Inside each pillar of a serving robot stand two aluminium uprights. This part ties them together, backs the outer shell, and carries a sensor board and cables. One design must serve at every level, in front and behind, which makes 48,000 a year.

All positions are from its middle, along its length:

- Uprights: faces 40 mm wide, centred at ±70 mm, with an M5 thread at each centre.
- Shell bosses or a display: at ±38 mm, held by screws up to M4 that pass through from the uprights' side.
- Sensor board: 62 by 36 mm, on two M3 standoffs at ±26.5 mm, pressed into 4.2 mm holes.
- A cable bundle runs vertically past the middle and must be tied there.
- A guest leaning on the shell pushes with 100 N, shared by both bosses.
- Dry indoor air.

At 48,000 a year this should be one stroke of a press, so it stays flat: 2 mm galvanised sheet, 176 by 56 mm, pierced and blanked in a compound die. The zinc of the sheet is enough in dry air, and a flat piece has no hand.

All holes lie on the middle line and mirror each other, so it fits either way up: 5.5 mm for the uprights, 4.5 for shell or display, 4.2 for the standoffs. Levels without a board leave those holes empty, which costs less than a second die.

Two upright slots of 10 by 4 mm stand 12 mm apart at the middle. The 8 mm bar between them takes a cable tie. They are also the weakest section: even counted from the screws, 50 N × 32 mm = 1,600 N mm on 46 mm of 2 mm sheet is 52 MPa, which this steel bears easily.

The part in OpenSCAD (millimetres):

```openscad
// Cross member.

$fn = 96;

CLEAR = [[3, 3.4], [4, 4.5], [5, 5.5], [6, 6.6]];  // screw size, clearance hole
PANEL_SCREW_X = 38;
UPRIGHT_X = 70;
SHEET_T = 2;
CROSS = [176, 56];
BOARD_MARGIN = 4.5;
STANDOFF_D = 4.2;
TRAY_BOARD = [62, 36];

module rounded_rectangle(size, r) {
    offset(r) square([size.x - 2 * r, size.y - 2 * r], center = true);
}

// A pair of round holes, at x and -x
module hole_pair(d, x) {
    for (s = [1, -1])
        translate([s * x, 0]) circle(d = d);
}

// A slot along y, by its overall length
module slot(length, width) {
    hull()
        for (s = [1, -1])
            translate([0, s * (length - width) / 2]) circle(d = width);
}

linear_extrude(SHEET_T)
    difference() {
        rounded_rectangle(CROSS, 4);
        hole_pair(lookup(5, CLEAR), UPRIGHT_X);
        hole_pair(lookup(4, CLEAR), PANEL_SCREW_X);
        hole_pair(STANDOFF_D, TRAY_BOARD.x / 2 - BOARD_MARGIN);
        for (x = [-6, 6])
            translate([x, 0]) slot(10, 4);  // the bar between these takes a cable tie
    }
```
